The seat of our stair-climbing wheelchair is tilted by a screw actuator. I need the piece that ties the actuator's fixed end to the chassis; two of them stand side by side, one on each side of the actuator's eye.

Take the centre of the chassis tube as datum. The tube is steel, 35 mm outside, 2.5 mm wall. The actuator's 10 mm pin lies 25 mm behind and 48 mm above it, parallel to the tube. The eye is 20 mm wide, and the pin grips 31 mm over the pair. The actuator's housing begins 18 mm from the pin's centre and swings with it.

The actuator pushes or pulls 4 kN, 5 kN at peak. Its line stays within 15 degrees of the line from tube to pin. We need 200 a year.

The pair shares 5 kN, so each piece takes 2.5 kN, nearly along its own length. That suits a flat lug. I laser-cut it from 5 mm S235, which welds readily to the tube. Two lugs with a 21 mm gap fill the pin's 31 mm grip and leave the eye 0.5 mm a side.

The outline is a taut band round two circles: 23 mm radius at the tube and 13 mm at the pin, 54 mm apart. The tube passes through a 35.3 mm hole, so the weld can run right round it and the hole centres the lug. The hole sets neither angle nor gap: for welding, a jig holds a 10 mm pin through both lugs, 25 mm behind and 48 mm above the tube's centre, with a 21 mm spacer between them. The pin's hole is 10.2 mm. Bearing there is 2,500/(5 × 10) = 50 MPa, and the net section beside the hole, 79 mm², sees 32 MPa.

The end is round about the pin, so it keeps 5 mm from the actuator's housing at every angle.

The part in build123d (millimetres):

```python
"""Seat anchor. The origin is the tube's centre on one face of the lug, and x points to the pin; on the chair, x rises rearward at 62.5 degrees.

SEAT_ANCHOR (the pin) and TOWER_TUBES are places on the chair, (rearward, up); the third tube carries this piece.
"""

from math import asin, atan2, cos, degrees, dist, radians, sin
from build123d import *

ACTUATOR_PIN = 10
LUG_T = 5
SEAT_ANCHOR = (425, 220)
TOWER_TUBE_D = 35
TOWER_TUBES = [(350, 482), (385, 282), (400, 172)]


def polar(radius, angle, centre=(0, 0)):
    return centre[0] + radius * cos(radians(angle)), centre[1] + radius * sin(radians(angle))


def wrap(*circles):
    """The face inside a taut band round circles (x, y, radius), given anticlockwise."""
    pairs, edges = list(zip(circles, circles[1:] + circles[:1])), []
    normals = [degrees(atan2(b[1] - a[1], b[0] - a[0]) + asin((a[2] - b[2]) / dist(a[:2], b[:2]))) - 90 for a, b in pairs]
    for k, (a, b) in enumerate(pairs):
        sweep_angle = (normals[k] - normals[k - 1]) % 360
        edges.append(Edge.make_three_point_arc(*(polar(a[2], normals[k - 1] + sweep_angle * f, a) for f in (0, 0.5, 1))))
        edges.append(Edge.make_line(polar(a[2], normals[k], a), polar(b[2], normals[k], b)))
    return Face(Wire(edges))


def holes(diameter, centres, mode=Mode.SUBTRACT):
    with Locations(*centres):
        Circle(diameter / 2, mode=mode)


reach = dist(TOWER_TUBES[2], SEAT_ANCHOR)

with BuildPart() as part:
    with BuildSketch():
        add(wrap((0, 0, 23), (reach, 0, 13)))
        holes(TOWER_TUBE_D + 0.3, [(0, 0)])
        holes(ACTUATOR_PIN + 0.2, [(reach, 0)])
    extrude(amount=LUG_T)

result = part.part
```
